The upper half of a toy's motor housing: it has to clamp the motor, stop it sliding backwards, and let its heat out. A child fits it with a small screwdriver.

Datum: the motor's axis, y rearward, z up. The round can is 23.8 across and runs from y 1.2 to 28.2; for its last 3.5 it steps down to 19.1. The lower half of the housing is 26.6 across outside and ends at z 0, except for its front wall, which rises as a full round: its face meets the can at y 1.2, and its rim outside the can reaches back to y 1.4. It has two 1.8 pilots at (±15.8, 11.2) for 2.3 x 7 screws with 4.4 heads, in bosses 6.2 deep.

A propeller turns behind y 30.7. Pulling it off the shaft drags the motor rearward. A grab of up to 70 N may land here. 50,000 a year.

To clamp, the cover must touch the can before it touches the lower half. Its bore is 23.8, the same as the can, and its edge stops 0.2 above the axis plane, so the two screws close onto the motor.

The can's own step gives the rear stop: a lip with a 19.5 opening stands about 0.1 behind the shoulder and takes the pull when the propeller comes off. No extra clip is needed.

Outside, it follows the 26.6 housing, which leaves a 1.4 wall. Two windows, from y 2.8 to 20.6, let heat out from the top of the can. The arch stays whole only at its ends, in bands about 1.2 wide in front and 5.5 behind, and a bar about 4 wide between the windows ties these together along the top.

The screw lugs are 6.8 across with wide roots, and the heads sit sunk at z 2, which leaves about 5 of each screw in its boss. It is moulded ABS, shaped for a straight pull: steel from above meets the core in the windows.

The model, in CadQuery:

```python
"""Motor cover. The motor's axis lies along y."""

import math
import cadquery as cq

DRAFT = 0.7  # degrees, on every moulded wall
SLOPE = math.tan(math.radians(DRAFT))
CLEARANCE = 2.5
COUNTERBORE = 4.8
LUG_D = 6.8
LUG_H = 3.4
MOTOR_Y = 1.2
CAN_D = 23.8
CAN_L = 27
STEP_D = 19.1
STEP_L = 3.5
HOUSING_D = 26.6
HOUSING_BACK = 25.8
CLAMP_GAP = 0.2
COVER_LUGS, COVER_FLOOR = [(-15.8, 11.2), (15.8, 11.2)], 2
VENT_X, VENT_ANGLE, VENT_FRONT, VENT_BACK = 2.1, 51, 2.8, 20.6  # windows: from the middle bar to this angle from the top


def wedge(plane, left, right, base, top, length=400):
    """A long prism square to the plane, from left to right at its base, that narrows by the draft toward top."""
    lean = SLOPE * abs(top - base)
    corners = [(left, base), (right, base), (right - lean, top), (left + lean, top)]
    return cq.Workplane(plane).polyline(corners).close().extrude(length / 2, both=True)


def lug_outline(places, d, root_x, root_w):
    """Round screw lugs, each on a neck that spreads toward the wall at root_x."""
    outline = cq.Sketch()
    for x, y in places:
        root = math.copysign(root_x, x)
        corners = [(root, y - root_w / 2), (x, y - d * 0.35), (x, y + d * 0.35), (root, y + root_w / 2)]
        if x < 0:
            corners.reverse()
        outline = outline.polygon(corners + corners[:1])
    return outline.push(places).circle(d / 2).reset().clean()


radius, shoulder = HOUSING_D / 2, MOTOR_Y + CAN_L - STEP_L + 0.1
room = (
    cq.Workplane("XZ")
    .circle(CAN_D / 2)
    .extrude(30, both=True)
    .intersect(wedge("YZ", -10, shoulder + SLOPE * radius, 0, radius))
    .union(cq.Workplane("XZ").circle(STEP_D / 2 + 0.2).extrude(30, both=True))  # the lip behind the can's shoulder
)

sill = math.sin(math.radians(VENT_ANGLE)), math.cos(math.radians(VENT_ANGLE))
vents = (
    cq.Workplane("XZ")
    .polyline([(VENT_X + 0.2, 5), (sill[0] * 8, sill[1] * 8), (sill[0] * 16, sill[1] * 16), (VENT_X - 0.1, 16)])
    .close()
    .extrude(-HOUSING_BACK)
    .mirror("YZ", union=True)
    .intersect(wedge("YZ", VENT_FRONT, VENT_BACK, radius + 1, 0))
)

lugs = (
    cq.Workplane("XY", origin=(0, 0, CLAMP_GAP))
    .placeSketch(lug_outline(COVER_LUGS, LUG_D, radius - 1.5, 11))
    .extrude(LUG_H + 0.2, taper=DRAFT)
)
cover = (
    cq.Workplane("XZ")
    .circle(radius)
    .extrude(30, both=True)
    .intersect(wedge("YZ", MOTOR_Y + 0.3, HOUSING_BACK + 0.4, CLAMP_GAP, radius + 1))
    .union(lugs)
    .cut(room)
    .cut(vents)
    .copyWorkplane(cq.Workplane("XY", origin=(0, 0, COVER_FLOOR + 4)))
    .pushPoints(COVER_LUGS)
    .cboreHole(CLEARANCE, COUNTERBORE - 0.2, 4)
)

result = cover
```
